- Holds one upper corner of a plastic hood that is pulled off toward the rear of the truck.
- Datum: the underside of a 10 mm deck, at the first of two 6.6 mm holes. The second hole is 20 mm ahead of it.
- M6 x 16 screws come down through the deck; there is no room to hold a nut.
- The hood's screw is M6. Its seat, under the hood's 3.5 mm wall, is centred 232 mm behind the datum and 88.5 mm below it. The seat rises 3° toward the front.
- The deck ends 45 mm behind the datum.
- Someone may lean on the hood with 150 N at that screw.
- Dry indoor use; 300 a year.

The stay must reach back and down from the deck, and offer a thread at each end. A strip of S235, 40 x 6 mm, does this with two bends: a foot under the deck, a short drop, and a long arm to the rear.

The arm lies at the hood's own 3°. As the hood is pulled back, its seat lifts clear of the arm at once instead of scraping along it.

All three holes are tapped M6 in the strip. The 6 mm thickness is one diameter of thread, and takes just what a 16 mm screw has left below the 10 mm deck.

Leaning on the hood puts 150 N x 232 mm = 35 Nm on the section at the first deck screw. With the hole taken out, that is about 170 MPa, below the yield of 235. The part is laser-cut, bent, tumbled and zinc plated.

The model, in FreeCAD:

```python
"""Hood stay, in the truck's coordinates: x = 0 on its middle, y to the front, z up. The brief's datum lies at y = 300, z = 922."""

import math
import FreeCAD as App
import Part
from FreeCAD import Vector

HOOD_WALL = 3.5
HOOD_DRAFT = 3
RECESS_Y = 68
RECESS_Z = 837
DECK_Z = 922
STAY_T, STAY_W, STAY_Y = 6, 40, 275
STAY_SCREWS = [(0, STAY_Y + 25), (0, STAY_Y + 45)]


def sin(degrees):
    return math.sin(math.radians(degrees))


def cos(degrees):
    return math.cos(math.radians(degrees))


def tan(degrees):
    return math.tan(math.radians(degrees))


def outline(corners):
    """A face through (point, radius) corners; a radius above 0 rounds that corner."""
    bends = []
    for i, (point, radius) in enumerate(corners):
        if not radius:
            bends.append((point, None, point))
            continue
        back = (corners[i - 1][0] - point).normalize()
        ahead = (corners[(i + 1) % len(corners)][0] - point).normalize()
        half = math.acos(back.dot(ahead)) / 2
        reach = radius / math.tan(half)
        middle = point + (back + ahead).normalize() * (radius / math.sin(half) - radius)
        bends.append((point + back * reach, middle, point + ahead * reach))
    edges = []
    for (start, middle, end), following in zip(bends, bends[1:] + bends[:1]):
        if middle is not None:
            edges.append(Part.Arc(start, middle, end).toShape())
        edges.append(Part.LineSegment(end, following[0]).toShape())
    return Part.Face(Part.Wire(edges))


def strip(points, thickness, radius):
    """The section of bent sheet that lies to the left of a line of (y, z) points, with bends of one inside radius."""
    points = [Vector(0, y, z) for y, z in points]
    ways = [(b - a).normalize() for a, b in zip(points, points[1:])]
    near, far = [], []
    for point, before, after in zip(points, ways[:1] + ways, ways + ways[-1:]):
        turn, mean = before.cross(after).x, (before + after) * (1 / (1 + before.dot(after)))
        radii = (0, 0) if abs(turn) < 1e-9 else (radius + thickness, radius) if turn > 0 else (radius, radius + thickness)
        near.append((point, radii[0]))
        far.append((point + Vector(0, -mean.z, mean.y) * thickness, radii[1]))
    return outline(near + far[::-1])


# The floor of a screw recess in the hood; it rises to the front by the draft.
normal = Vector(0, -sin(HOOD_DRAFT), cos(HOOD_DRAFT))
seat = Vector(0, RECESS_Y, RECESS_Z) - normal * HOOD_WALL
leg = [(y, seat.z + (y - seat.y) * tan(HOOD_DRAFT)) for y in (STAY_Y, RECESS_Y - 15)]

section = strip([(STAY_SCREWS[-1][1] + 12, DECK_Z), (STAY_Y, DECK_Z), *leg], STAY_T, 8)
stay = section.translated(Vector(-STAY_W / 2, 0, 0)).extrude(Vector(STAY_W, 0, 0))

holes = [Part.makeCylinder(3, 40, Vector(x, y, DECK_Z - 20)) for x, y in STAY_SCREWS]
holes.append(Part.makeCylinder(3, 40, seat - normal * 20, normal))

result = stay.cut(holes)
Part.show(result)
```
